- The plain side of a robot's pedestal, and of the bridge that joins it to a cabinet.
- Datum: x = 0 on the robot's vertical axis, y = 0 on the centre plane, z = 0 on the floor.
- Outer face at y -229. Brackets, screwed to the arm's plate, are welded to the inner face at x ±150, z 520 to 558.
- A wrap-round skin forms back, top, front and foot. Its outer faces: back x -235 at z 110, leaning inward 3.5°; top z 788; front x 228 at z 536, leaning inward 10°; foot z 110.5. Rounds R98 above, R68 at the foot.
- The skin's edges are bevelled 38 x 38 mm toward this side. It is removed separately.
- The bridge's cover lies flush at z 536.
- Cabinet front: x 246 at z 110, leaning away 8°.
- Needed: 60 a year.

Pedestal and bridge share one side face, so one flat panel covers both and no seam shows between them. It is 1.5 mm DC01, laser cut, about 497 mm long and 598 mm high, and needs no bend.

Its outline runs 39.5 mm inside the skin's outer faces: the 38 mm bevel plus one sheet thickness. The skin's edge then ends just outside the panel, and the skin comes off without moving it. The corner radii shrink by the same amount, to 58.5 mm above and 28.5 mm at the back of the foot, so the seam stays even round the curves.

At the bridge the outline steps down to z 536, level with the cover that is welded to it. The end follows the cabinet's 8° lean with a 0.5 mm gap. Long free edges are rounded R0.3, since hands touch them when the panel is lifted off.

The model, in FreeCAD:

```python
"""Pedestal side. Here y = 0 is its outer face, which stands at y -229 in the robot; x and z are the robot's."""

import math
import FreeCAD as App
import Part
from FreeCAD import Vector

SKIN = 1.5
EDGE_R, SEAM_L = 0.3, 100  # round on the cut edges, which a hand meets; straight edges longer than SEAM_L are picked, and the arcs between them follow
HEM_Z = 110
NOSE_X = 246
NOSE_LEAN = 8
PED_CHAMFER = 38
PED_TOP = 788
PED_FOOT = 110.5
PED_BACK_X, PED_BACK_LEAN, PED_FRONT_X, PED_FRONT_LEAN = -235, 3.5, 228, 10
PED_TOP_R = 98
PED_FOOT_R = 68
BRIDGE_Z = 536


def cos(degrees):
    return math.cos(math.radians(degrees))


def tan(degrees):
    return math.tan(math.radians(degrees))


def corner(before, at, after, radius):
    """The arc that rounds a corner."""
    back, ahead = (before - at).normalize(), (after - at).normalize()
    angle, inward = 180 - math.degrees(back.getAngle(ahead)), (back + ahead).normalize()
    reach = radius * tan(angle / 2)
    middle = at + inward * (radius / cos(angle / 2) - radius)
    return at + back * reach, middle, at + ahead * reach


def outline(*points):
    """A closed face at y = 0 through (x, z) or (x, z, corner radius)."""
    corners = [Vector(point[0], 0, point[1]) for point in points]
    spans, edges = [], []
    for k, point in enumerate(points):
        at = corners[k]
        if len(point) > 2:
            spans.append(corner(corners[k - 1], at, corners[(k + 1) % len(points)], point[2]))
        else:
            spans.append((at, None, at))
    for (start, middle, end), following in zip(spans, spans[1:] + spans[:1]):
        if middle is not None:
            edges.append(Part.Arc(start, middle, end).toShape())
        edges.append(Part.LineSegment(end, following[0]).toShape())
    return Part.Face(Part.Wire(edges))


def nose(depth, z):
    """The point at height z that lies so deep behind the cabinet's front; a negative depth lies before it."""
    return NOSE_X + depth / cos(NOSE_LEAN) + (z - HEM_Z) * tan(NOSE_LEAN), z


def ped_back(depth, z):
    return PED_BACK_X + depth / cos(PED_BACK_LEAN) + (z - HEM_Z) * tan(PED_BACK_LEAN), z


def ped_front(depth, z):
    return PED_FRONT_X - depth / cos(PED_FRONT_LEAN) - (z - BRIDGE_Z) * tan(PED_FRONT_LEAN), z


def pedestal_side_sheet():
    inset = PED_CHAMFER + SKIN
    top, foot = PED_TOP - inset, PED_FOOT + inset
    side = outline(
        (*ped_back(inset, foot), PED_FOOT_R - inset),
        (*ped_back(inset, top), PED_TOP_R - inset),
        (*ped_front(inset, top), PED_TOP_R - inset),
        ped_front(inset, BRIDGE_Z),
        nose(-0.5, BRIDGE_Z),
        nose(-0.5, foot),
    )
    return side.extrude(Vector(0, SKIN, 0))


sheet = pedestal_side_sheet()
panel = sheet.makeFillet(EDGE_R, [edge for edge in sheet.Edges if isinstance(edge.Curve, Part.Line) and edge.Length > SEAM_L])

result = panel
Part.show(result)
```
